- Four pegs carry a removable baffle at the back of a fume chamber. The user lifts the baffle off by hand to clean behind it.
- Each peg stands in a 16.2 mm hole through an 8 mm polypropylene side wall. Datum: the wall's face inside the chamber.
- A hook on the baffle drops over the peg from above. The hook is 8 mm thick with a slot 17 mm wide, and lies 10 to 18 mm from the datum. The baffle can shift 3 mm sideways, which takes the hook out to 21 mm.
- The baffle is a PP sheet of 994 x 380 x 8 mm: 2.7 kg, or 27 N. While it is being hung, one peg may bear all of it.
- Solvent vapour, and wiping with solvent.
- 120 a year.

A plain piece of 16 mm polypropylene rod, turned to size and cut to 30 mm, is enough here. Extruded rod comes some tenths of a millimetre too thick, and could jam in the wall's hole as bought. Turned to 16 mm, it fits the hole with 0.2 mm of play and is welded in; PP to PP gives a joint that solvent doesn't attack.

The length follows from the hook. Of the 30 mm, 8 mm fill the wall and 22 mm stand in the chamber. With the baffle pushed fully to the other side, the hook reaches 21 mm, so its whole thickness still rests on the peg.

The peg needs no head or groove to keep the hook on, since the side walls already limit the baffle's travel. A smooth rod is also easy to wipe.

Strength is no concern. If one peg takes the whole baffle with the hook's middle 17 mm from the wall, the stress is 27 N x 17 mm / 402 mm³ = 1.1 MPa, against about 30 MPa at yield.

The model, in CadQuery:

```python
"""Baffle peg. z = 0 is its end at the back of the wall; the wall's face inside the chamber is at z = 8."""

import cadquery as cq

PEG_D = 16
PEG_L = 30

result = cq.Workplane("XY").circle(PEG_D / 2).extrude(PEG_L)
```
